Pressed down by an air cylinder with 785 N, or 1,374 N at full line pressure, this pad holds a battery fixture without marking it. It sits under a flat aluminium plate of 76 × 140 mm, from which two screw heads stand down: one 17.5 mm across and 5.5 high in the middle, the other 10.5 across and 3.3 high, 46 mm toward one short end. Below, it meets only the top edges of two laminate walls that run lengthwise, from 28 to 39 mm on either side of the middle, the cylinder has 2 mm of stroke left when the pad lands, and 60 are needed a year.

The pad has to spread the force over two narrow edges and give a little. It takes the plate's outline, 76 × 140 mm, so it overlaps each wall by 10 mm. That makes 2 × 10 × 140 = 2,800 mm², and a pressure of 0.28 MPa, or 0.49 at full line pressure: mild for urethane rubber.

At 12 mm thick, the cylinder's last 2 mm can squeeze it by no more than a sixth. The thickness also buries the higher screw head, with 6.5 mm to spare.

It is cut by water jet from flat sheet, which needs no mould and gives the outline and both holes together. A laser would char urethane this thick and give off poisonous fumes, hydrogen cyanide among them. The holes go right through: 20 mm round the large head and 14 round the small one. The flat back gives a broad face for gluing to the plate.

The part in CadQuery (millimetres):

```python
"""Clamp pad."""

import cadquery as cq

CLAMP_Y = 390
GUIDE_Y = 436
PAD = (76, 140)
PAD_T = 12


def make_clamp_pad():
    return (
        cq.Workplane("XY")
        .rect(*PAD)
        .extrude(PAD_T)
        .edges("|Z")
        .fillet(3)
        .faces(">Z")
        .workplane(origin=(0, 0, PAD_T))
        .hole(20)  # room for the screws' heads
        .pushPoints([(0, GUIDE_Y - CLAMP_Y)])
        .hole(14)
    )


result = make_clamp_pad()
```
